Under a camera head's pan yoke, 39 × 36 mm in plan, this part clamps the pan servo and joins the yoke to a ball bearing; 2 a year, outdoors. Measured down from the yoke's seat on the pan axis: the servo's lugs (32 mm span, 2.4 mm thick, pressed down by two rubber pads in the yoke) lie directly under the seat, its 22.8 × 12.2 mm case ends at 4 mm with the shaft 5.9 mm from the rear end, and its gear housing goes on to 7.2 mm; the bearing's inner ring, 20 mm bore, lies from 5.6 to 9.6 mm and is clamped from below by a disc with three 2 mm screws. The fixed drum, 33.5 mm across, begins at 4.4 mm and hides the rear screws from below, and the joint carries 0.5 N m.

The lugs and the drum fix the thickness: 4 mm, with a 2.4 mm pocket for the lugs and 1.6 mm of floor under them, leaves 0.4 mm over the drum.

A spigot 20.06 mm across enters the bearing 0.06 mm tight, up to a 22.4 mm shoulder that touches only the inner ring. It ends 0.2 mm short of the ring's lower face, so the disc pinches the ring and not the plastic. A 12 mm slot through the spigot, open to the front, gives room for the gear housing.

The front screws pass up from below at 14.8 mm either side, outside the drum. The rear pair lies over the drum, so those screws come down from above into M2.5 heat-set inserts.

PETG is printed solid with the spigot upward and support in the lug pocket. The spigot is milled to size for its press fit.

The model, in build123d:

```python
"""Yoke floor. Its origin is on the pan axis at the floor's underside, 4 mm below the yoke's seat; z points up, and the front is towards -y."""

from build123d import *

SLIP = 0.2  # a side, round anything that drops into a printed pocket
LEAD_IN = 0.4
TAPPING_CLEAR = 2.4
TAPPING_HEAD = (4.2, 1.8)
ARM_PILOT = 1.7  # for 2 mm countersunk screws
INSERT_M25 = (3.5, 4)
SERVO_L, SERVO_W, SERVO_NOSE = 22.8, 12.2, 5.9
SERVO_MID = SERVO_L / 2 - SERVO_NOSE
LUG_T = 2.4
DRUM_H = 16
DRUM_GAP = 0.4
RACE_BORE, RACE_D, RACE_W, RACE_TIGHT = 20, 27, 4, 0.06  # ball bearing 6704 in milled seats; it takes the head's weight and its 0.5 N m in wind and bump
INNER_SHOULDER = 22.4
DRUM_LIP = 1.2
KEEPER_PINCH = 0.2
KEEPER_SCREWS = [(-8, 0), (0, 8), (8, 0)]
YOKE_Z, RACE_Z = DRUM_H + DRUM_GAP, DRUM_H - DRUM_LIP - RACE_W
SPIGOT_SHOULDER, SPIGOT_END = RACE_Z + RACE_W - YOKE_Z, RACE_Z + KEEPER_PINCH - YOKE_Z  # heights from the floor's underside
YOKE_W, YOKE_FRONT, YOKE_BACK, YOKE_R = 39, -23, 13, 1.5
FLOOR_T = 4
FLOOR_SCREWS = [(x, -17) for x in (-14.8, 14.8)]
REAR_FLOOR_SCREWS = [(x, 9) for x in (-12.5, 12.5)]
LUG_POCKET = 32.9
UP = (Align.CENTER, Align.CENTER, Align.MIN)
DOWN = (Align.CENTER, Align.CENTER, Align.MAX)


def yoke_plan():
    """The outline that the yoke shares with its floor, with the window for the servo's case."""
    with BuildSketch() as plan:
        with Locations((0, (YOKE_FRONT + YOKE_BACK) / 2)):
            RectangleRounded(YOKE_W, YOKE_BACK - YOKE_FRONT, YOKE_R)
        with Locations((0, -SERVO_MID)):
            Rectangle(SERVO_W + 2 * SLIP, SERVO_L + 2 * SLIP, mode=Mode.SUBTRACT)
    return plan.sketch


def turned(*points):
    """A round piece from its half section: (diameter, height) pairs."""
    with BuildPart() as piece:
        with BuildSketch(Plane.XZ):
            Polygon(*[(d / 2, z) for d, z in points], align=None)
        revolve(axis=Axis.Z)
    return piece.part


with BuildPart() as floor:
    extrude(yoke_plan(), amount=FLOOR_T)
    chamfer(floor.faces().sort_by(Axis.Z)[0].outer_wire().edges(), 0.8)
    shoulder, end, seat = SPIGOT_SHOULDER, SPIGOT_END, RACE_BORE + RACE_TIGHT
    add(turned((0, end), (seat - 2 * LEAD_IN, end), (seat, end + LEAD_IN), (seat, shoulder), (INNER_SHOULDER, shoulder), (INNER_SHOULDER, 0), (0, 0)))  # the bearing's spigot
    with BuildSketch(), Locations((0, -RACE_D / 2)):  # room for the servo's gear housing
        SlotCenterToCenter(RACE_D, 2 * SERVO_NOSE + SLIP, rotation=90)
    extrude(amount=end, mode=Mode.SUBTRACT)
    with Locations((0, -SERVO_MID, 0)):
        Box(SERVO_W + 2 * SLIP, SERVO_L + 2 * SLIP, 2 * SLIP, align=DOWN, mode=Mode.SUBTRACT)
    with Locations(*[(x, y, end) for x, y in KEEPER_SCREWS]):
        Cylinder(ARM_PILOT / 2, 5, align=UP, mode=Mode.SUBTRACT)
    with Locations((0, -SERVO_MID, FLOOR_T)):
        Box(SERVO_W + 2 * SLIP, LUG_POCKET, LUG_T, align=DOWN, mode=Mode.SUBTRACT)
    with Locations(Plane.XY.rotated((0, 180, 0))), Locations(*FLOOR_SCREWS):
        CounterBoreHole(TAPPING_CLEAR / 2, 5 / 2, TAPPING_HEAD[1] - 0.2)
    with Locations(*REAR_FLOOR_SCREWS):
        Hole(INSERT_M25[0] / 2)

result = floor.part
```
